In a vacuum gripper, cross bars with suction cups hang under two long beams and can be moved along them. Each crossing needs a part over the beam that holds the bar up.

Datum: the beam's centre line and top face.

- The beam is a tube 50.8 mm wide. Its top is flat for 15.9 mm to each side of the centre line, then rounded.
- Two posts rise from the cross bar, one on each side of the beam. They are 12.7 mm thick and 30 mm wide, end 1 mm below the beam's top, and have an M6 thread 32 mm from the centre line.
- The loaded cross bar pulls down with up to 900 N at each crossing.
- Each screw is tightened to 3 kN, so that the bar cannot slip.
- Sheet shops are damp and dusty.
- Eight per gripper, 480 a year.

The posts stop 1 mm short of the beam's top. A flat strap across them therefore bears on the beam first, and its screws squeeze beam and cross bar together. That friction lets the bar be moved along the beam without drilled positions.

The strap is laser cut from 9.53 mm S235 and zinc plated. It is 30 mm wide like the posts, and 91.5 mm long, which leaves 13.7 mm from each hole's centre to the end. The holes are 6.6 mm, for M6.

Each screw pulls 16 mm outside the beam's flat top. 3 kN there gives 48 N m, and on a 30 x 9.53 mm section about 107 MPa. The two screws together clamp with 6 kN, against a pull of 900 N. They should be tightened to about 3.6 N m; the full torque of a strong M6 screw would bend the strap.

The model, in build123d:

```python
"""Clamp strap."""

from build123d import *

T10 = 9.53
T13 = 12.7
CLEAR = {4: 4.5, 5: 5.5, 6: 6.6, 8: 9, 10: 11, 12: 13.5, 14: 15.5, 16: 17.5}  # ISO 273 clearance holes
CUT = Mode.SUBTRACT
BEAM_W = 50.8
POST_X = BEAM_W / 2 + T13 / 2


def slab(corners, thick, plane=Plane.XY, mode=Mode.ADD):
    """An outline of (x, y) or (x, y, radius) corners, extruded from the plane."""
    with BuildSketch() as outline:
        with BuildLine():
            Polyline(*[c[:2] for c in corners], close=True)
        make_face()
        for x, y, radius in (c for c in corners if len(c) == 3):
            fillet(outline.vertices().sort_by_distance((x, y, 0))[0], radius)
    extrude(plane * outline.sketch, thick, dir=plane.z_dir, mode=mode)


def oblong(x0, x1, y0, y1, radius=0):
    return [(x, y, radius) if radius else (x, y) for x, y in ((x0, y0), (x1, y0), (x1, y1), (x0, y1))]


def rounds(d, z0, z1, points=((0, 0),), plane=Plane.XY, mode=Mode.ADD):
    with Locations(*[Location(plane) * Pos(x, y, (z0 + z1) / 2) for x, y in points]):
        Cylinder(d / 2, abs(z1 - z0), mode=mode)


def holes(d, z0, z1, points=((0, 0),), plane=Plane.XY):
    rounds(d, z0, z1, points, plane, CUT)


SIDES = (-1, 1)

with BuildPart() as strap:
    slab(oblong(-POST_X - 14, POST_X + 14, -15, 15, 3), T10)
    holes(CLEAR[6], 0, T10, [(way * (POST_X + 0.3), 0) for way in SIDES])

result = strap.part
```
